The shaft of a 780 W series motor carries the rotor and drives an oil pump at 12,000 rpm, 19,000 rpm unloaded, with 0.62 N m rated and 1.5 N m peak torque; 3,000 a year are needed. From the rear face of the front bearing (6001, 8 mm wide), going forward, a 12 mm lip seal runs between 9 and 15 mm, and the pump's 10 mm socket reaches from 22 to 34 mm, crossed by a 4 mm pin at 28 mm. Going rearward come a fan of 15 mm bore at 6 to 18 mm, a core of 12 mm bore at 37 to 87 mm, a commutator of 10 mm bore at 103 to 122 mm and a 608 bearing at 126.5 mm; the pump is joined blind, by hand. The pump's shaft has a bearing only at its far end, so the nose also carries the socket, with up to 180 N of side load that turns with the shaft.

Everything has to slide on from one end or the other, so the shaft is thickest in the middle: 17 mm between fan and core. From there it steps down to 15 and 12 mm forward, and to 12, 10 and 8 mm rearward. Each step also locates a part.

At 1.5 N m the pin presses each half of the slotted nose with about 250 N, which bends it to some 110 MPa. The pump's side load bends a half the other way, to some 170 MPa if all 180 N bear on its tip, 6.4 mm from the slot's floor. Quenched and tempered 42CrMo4 yields at some 750 MPa, so both are safe. Wear matters at the seal, the front bearing and the drive. I turn the shaft from 42CrMo4, induction harden those places, and grind the bearing seats in one holding so they run true. Knurls grip fan and commutator.

The nose is 9.96 mm, so it centres in the socket. A 4.06 mm slot takes the pin, and its mouth flares by 1.5 mm each side so the pin is found by turning. The slot is 7 mm deep, which leaves 1 mm beyond the pin for axial tolerance.

The part in OpenSCAD (millimetres):

```openscad
// Armature shaft. Origin at the shoulder behind the front bearing, z toward the rear; the slotted nose drives the pump; the knurls that hold fan and commutator are not drawn

$fn = 96;
eps = 0.01;

X_MOTOR = 402;
X_DRIVE_PIN = X_MOTOR - 22;
COUPLING_BORE = 10;
DRIVE_PIN_D = 4;
SEAT_FIT = 0.005;  // on the diameter of the armature's bearing seats
CORE_L = 50;
X_SEAL = X_MOTOR - 9;
X_FRONT_BEARING = X_MOTOR - 2;
X_FAN = X_MOTOR + 12;
X_CORE = X_MOTOR + 43;
X_COMMUTATOR = X_MOTOR + 109;
X_REAR_BEARING = X_MOTOR + 132.5;
FAN_L = 12;
// shaft seats 6001, h5, whose load turns with the shaft, and 608, k5
FRONT_SEAT_D = 12 - SEAT_FIT;
REAR_SEAT_D = 8 + SEAT_FIT;
SHAFT_D = 17;
FAN_SEAT_D = 15;
CORE_SEAT_D = 12.05;
COMMUTATOR_SEAT_D = 10.04;
DRIVE_SLOT_W = DRIVE_PIN_D + 0.06;
DRIVE_SLOT_L = 7;
DRIVE_LEAD = 1.5;

// The points (radius, z), in rising z, of a grinding undercut on the seat above a shoulder.
function undercut(r, shoulder, fillet = 0.5) = [
    for (a = [270 : -7.5 : 180])
        [r - 0.6 + fillet * (1 + cos(a)), shoulder + fillet * (1 + sin(a))],
    [r - 0.6, shoulder + 1.2],
    [r, shoulder + 3]
];

X_SHOULDER = X_FRONT_BEARING + 8;

nose = X_DRIVE_PIN - 4 - X_SHOULDER;
seal = X_SEAL - 4 - X_SHOULDER;
fan = X_FAN - X_SHOULDER;
core = X_CORE - X_SHOULDER;
bars = X_COMMUTATOR - X_SHOULDER;
rear = X_REAR_BEARING - X_SHOULDER;

pilot = COUPLING_BORE / 2 - 0.02;
front = FRONT_SEAT_D / 2;
hub = FAN_SEAT_D / 2;
stack = CORE_SEAT_D / 2;
ring = COMMUTATOR_SEAT_D / 2;
tail = REAR_SEAT_D / 2;

module turned_shaft() {
    rotate_extrude()
        polygon([
            [0, nose], [pilot - 0.6, nose], [pilot, nose + 0.6], [pilot, seal - 2],
            [front, seal], [front, -1], [front - 0.2, -1], [front - 0.2, 0],
            [hub - 0.6, 0], [hub, 2], [hub, fan + FAN_L],
            [SHAFT_D / 2, fan + FAN_L], [SHAFT_D / 2, core],
            each undercut(stack, core),
            [stack, core + CORE_L], [stack - 0.5, core + CORE_L + 1], [stack - 0.5, bars],
            [ring, bars], [ring, rear - 1], [ring - 0.3, rear],
            [tail - 0.2, rear], [tail - 0.2, rear + 1], [tail, rear + 1],
            [tail, rear + 6.5], [tail - 0.5, rear + 7], [0, rear + 7]
        ]);
}

module drive_slot() {
    w = DRIVE_SLOT_W / 2;
    flank = [
        [w + DRIVE_LEAD, nose - eps],
        [w + DRIVE_LEAD, nose],
        [w, nose + DRIVE_LEAD],
        [w, nose + DRIVE_SLOT_L]
    ];
    rotate([90, 0, 0])
        linear_extrude(height = 2 * front, center = true)
            polygon([
                each flank,
                for (i = [len(flank) - 1 : -1 : 0]) [-flank[i][0], flank[i][1]]
            ]);
}

difference() {
    turned_shaft();
    drive_slot();
}
```
